A 7.5 kW servo motor's shaft carries 119 N·m at peak and turns at up to 3,000 rpm; 2,400 are made a year. Measured back from the mounting face, a plain 42 mm end must reach −113, where a clamp hub grips it from −66 on and an M16 end thread is standard; a 45 mm seal's lip runs between −3 and 4, a 45 × 100 × 25 bearing that locates the shaft sits at 8 to 33, and a 35 × 72 × 17 bearing at 255 to 272. Rotor sheets with a 52 mm bore and an inward tab, 7.9 wide and 2.8 high, fill 54 to 230 between two 6 mm pressed rings, and the encoder's 1:10 taper stub, 9.25 mm wide and 12 long, enters at 283 and is drawn in by an M4 screw.

Torque asks little: a solid 42 mm section sees 16 × 119,000 / (π × 42³) = 8 MPa. The neighbours set the diameters. Tempered 42CrMo4 bar is turned, and its seats are ground between centres so that they share one axis. With only 0.3 mm chamfers, the mouths of the M16 thread and the taper would give the centres no seat. Both are therefore countersunk at 60°, the thread to 20 mm across and the taper to 12 mm, which still leaves the stub 9 mm of taper to grip. The seal's land is induction-hardened against wear by the lip. At 44.94 mm the land lets the front bearing pass without touching.

The front bearing sits between a circlip groove and a 55 mm shoulder, which locate the shaft both ways. A 60 mm collar stops the first pressed ring at 48 mm. The rotor's keyway is 8 wide and 3 deep, and runs out over the 44 mm neck behind it, so the sheets slide on from the rear. The clamped end has no keyway, which would only unbalance it. The tail is bored to the encoder's taper, with the M4 thread below.

CAD program (build123d, mm):

```python
"""Motor shaft."""

import math
from dataclasses import dataclass
from functools import cache
from build123d import *

class R(float):
    """A corner of an outline that is rounded to this radius; a plain number there is a chamfer."""


@dataclass(frozen=True)
class Drilling:
    """A hole: d to its depth, with a metric thread, a counterbore (seat), a reamed wall or a flat floor."""
    d: float
    depth: float
    tap: float = 0
    tap_depth: float = 0
    seat: float = 0
    seat_depth: float = 0
    reamed: bool = False
    flat: bool = False


def corners(outline):
    """The outline with its corners broken, as (x, y, r): r is the radius of the arc that ends there, positive to the left."""
    path = []
    for k, (x, y, *edge) in enumerate(outline):
        if not edge:
            path.append((x, y, 0))
            continue
        here = Vector(x, y)
        back, ahead = ((Vector(*outline[i % len(outline)][:2]) - here).normalized() for i in (k - 1, k + 1))
        size, radius = edge[0], 0
        if isinstance(size, R):
            size, radius = size / math.tan(math.radians(back.get_angle(ahead)) / 2), math.copysign(size, ahead.cross(back).Z)
        start, end = here + back * size, here + ahead * size
        path += [(start.X, start.Y, 0), (end.X, end.Y, radius)]
    return path


def drawn(outline, plane=Plane.XY):
    """The sketch inside a closed outline of (x, y) or (x, y, chamfer or R) corners."""
    path = corners(outline)
    with BuildSketch(plane) as sketch:
        with BuildLine():
            for (*start, _), (*end, radius) in zip(path[-1:] + path, path):
                if radius:
                    RadiusArc(tuple(start), tuple(end), -radius)
                elif math.dist(start, end) > 1e-6:
                    Line(tuple(start), tuple(end))
        make_face()
    return sketch.sketch


def lathed(outline):
    """The half section of a round piece, from (diameter, z) corners."""
    return drawn([(d / 2, *rest) for d, *rest in outline], Plane.XZ)


@cache
def drilled(hole):
    """The room that a hole takes, from its mouth at z = 0 downward."""
    mouth = hole.seat or hole.tap or hole.d
    wall = [(mouth + 2 * EDGE, 0), (mouth, -EDGE)]
    if hole.seat:
        wall += [(hole.seat, -hole.seat_depth), (hole.tap or hole.d, -hole.seat_depth)]
    if hole.tap:
        wall += [(hole.tap, -hole.tap_depth), (hole.d, -hole.tap_depth)]
    wall += [(hole.d, -hole.depth)]
    if hole.reamed:
        wall += [(hole.d - REAM_STOCK, -hole.depth), (hole.d - REAM_STOCK, -hole.depth - REAM_ROOM)]
    d, floor = wall[-1]
    tip = floor if hole.flat else floor - d / 2 * math.tan(math.radians(90 - DRILL_POINT / 2))
    with BuildPart() as room:
        revolve(lathed([(0, 0), *wall, (0, tip)]), Axis.Z)
    return room.part


def on_rear(z, points):
    """Places for holes in a face at z that looks toward +Z."""
    return [Location((x, y, z)) for x, y in points]


def on_front(z, points):
    """Places for holes in a face at z that looks toward -Z."""
    return [Location((x, y, z), (180, 0, 0)) for x, y in points]


EDGE = 0.3  # chamfer at the mouth of a hole, and on cut edges that a hand meets
LEAD_IN = 0.6  # chamfer of spigots, bores and seats
DRILL_POINT, REAM_STOCK, REAM_ROOM = 140, 0.1, 0.6
BEARING_GRIP = 0.01
SHAFT_END_THREAD = Drilling(14, 38, tap=16, tap_depth=32)
FRONT_BEARING, REAR_BEARING = (45, 100, 25), (35, 72, 17)  # 6309, 6207
MOTOR_SEAL = (45, 62, 7)
ROTOR_CLIP = (42.5, 52, 1.75)
CLIP_PLAY = 0.1
FLANGE_T = 20
HOUSING_X = FLANGE_T
HOUSING_L = 230
SHEET_T, SHEETS = 0.5, 352
STACK_X, STACK_L = 54, SHEET_T * SHEETS
ROTOR_SEAT = 52
ROTOR_KEY_W = 8
ROTOR_KEY_DEPTH = 3
RING_T = 6
ROTOR_KEYWAY = (STACK_X - RING_T + 1, STACK_X + STACK_L + RING_T)
FRONT_BEARING_X = 8
RETAINER_X = FRONT_BEARING_X + FRONT_BEARING[2]
REAR_X = HOUSING_X + HOUSING_L
REAR_BEARING_AT = 5
COVER_SEAT = 30
COVER_X = REAR_X + COVER_SEAT
TETHER_H = 5
ENCODER_FOOT = 1
ENCODER_X = COVER_X + TETHER_H + ENCODER_FOOT
TAPER_D = 9.25
TAPER_L = 12
TAPER = 0.1
SHAFT_D, SHAFT_L, SHAFT_END_X, SHAFT_TAIL_D = 42, 113, ENCODER_X - 3, 24
REAR_BEARING_X = REAR_X + REAR_BEARING_AT
CENTRE_THREAD = Drilling(3.3, 30, tap=4, tap_depth=27)
ROTOR_CLIP_GROOVE = (ROTOR_CLIP[0], FRONT_BEARING_X - ROTOR_CLIP[2] - CLIP_PLAY, FRONT_BEARING_X)
SEAL_LAND_D, SEAL_LAND_FROM, SEAL_LAND_TO = MOTOR_SEAL[0] - 0.06, -4, FRONT_BEARING_X - 1  # hardened; the bearing passes over it without touching
SHAFT_FRONT = [(SHAFT_D, -SHAFT_L, 1), (SHAFT_D, SEAL_LAND_FROM - 3), (SEAL_LAND_D, SEAL_LAND_FROM), (SEAL_LAND_D, SEAL_LAND_TO),
               (FRONT_BEARING[0] + BEARING_GRIP, FRONT_BEARING_X), (FRONT_BEARING[0] + BEARING_GRIP, RETAINER_X), (55, RETAINER_X, LEAD_IN), (55, 40), (60, 40, LEAD_IN)]
SHAFT_REAR = [(60, STACK_X - RING_T, LEAD_IN), (ROTOR_SEAT, STACK_X - RING_T), (ROTOR_SEAT, ROTOR_KEYWAY[1], 1), (44, ROTOR_KEYWAY[1]),
              (44, REAR_BEARING_X, LEAD_IN), (REAR_BEARING[0] + BEARING_GRIP, REAR_BEARING_X), (REAR_BEARING[0] + BEARING_GRIP, REAR_BEARING_X + REAR_BEARING[2], 1),
              (SHAFT_TAIL_D, REAR_BEARING_X + REAR_BEARING[2]), (SHAFT_TAIL_D, SHAFT_END_X, LEAD_IN)]
SHAFT_SOCKET = [(TAPER_D, SHAFT_END_X, EDGE), (TAPER_D - TAPER * (TAPER_L + 1), SHAFT_END_X - TAPER_L - 1)]
KEY_H = 8
CENTRE_ANGLE = 60
CENTRES = ((20, -SHAFT_L, 1), (12, SHAFT_END_X, -1))  # countersinks for grinding between centres: width, face, way in


def groove(d, start, end, open_to):
    """The section of a groove with its floor at d, open toward the diameter open_to."""
    return lathed([(d, start), (open_to, start), (open_to, end), (d, end)])


def keyway(start, end, width, floor):
    """The sketch of a round-ended keyway on top of a shaft, at the height of its floor."""
    with BuildSketch(Plane.XZ.offset(-floor)) as sketch:
        with Locations((0, (start + end) / 2)):
            SlotOverall(end - start, width, rotation=90)
    return sketch.sketch


with BuildPart() as shaft:
    revolve(lathed([(0, -SHAFT_L), *SHAFT_FRONT, *SHAFT_REAR, *SHAFT_SOCKET, (0, SHAFT_SOCKET[-1][1])]), Axis.Z)
    revolve(groove(*ROTOR_CLIP_GROOVE, FRONT_BEARING[0] + 1), Axis.Z, mode=Mode.SUBTRACT)
    with Locations(*on_front(-SHAFT_L, [(0, 0)])):
        add(drilled(SHAFT_END_THREAD), mode=Mode.SUBTRACT)
    with Locations(*on_rear(SHAFT_END_X, [(0, 0)])):
        add(drilled(CENTRE_THREAD), mode=Mode.SUBTRACT)
    for d, z, way in CENTRES:
        revolve(lathed([(0, z), (d, z), (0, z + way * d / 2 / math.tan(math.radians(CENTRE_ANGLE / 2)))]), Axis.Z, mode=Mode.SUBTRACT)
    extrude(keyway(ROTOR_KEYWAY[0], ROTOR_KEYWAY[1] + ROTOR_KEY_W, ROTOR_KEY_W, ROTOR_SEAT / 2 - ROTOR_KEY_DEPTH), -KEY_H, mode=Mode.SUBTRACT)

result = shaft.part
```
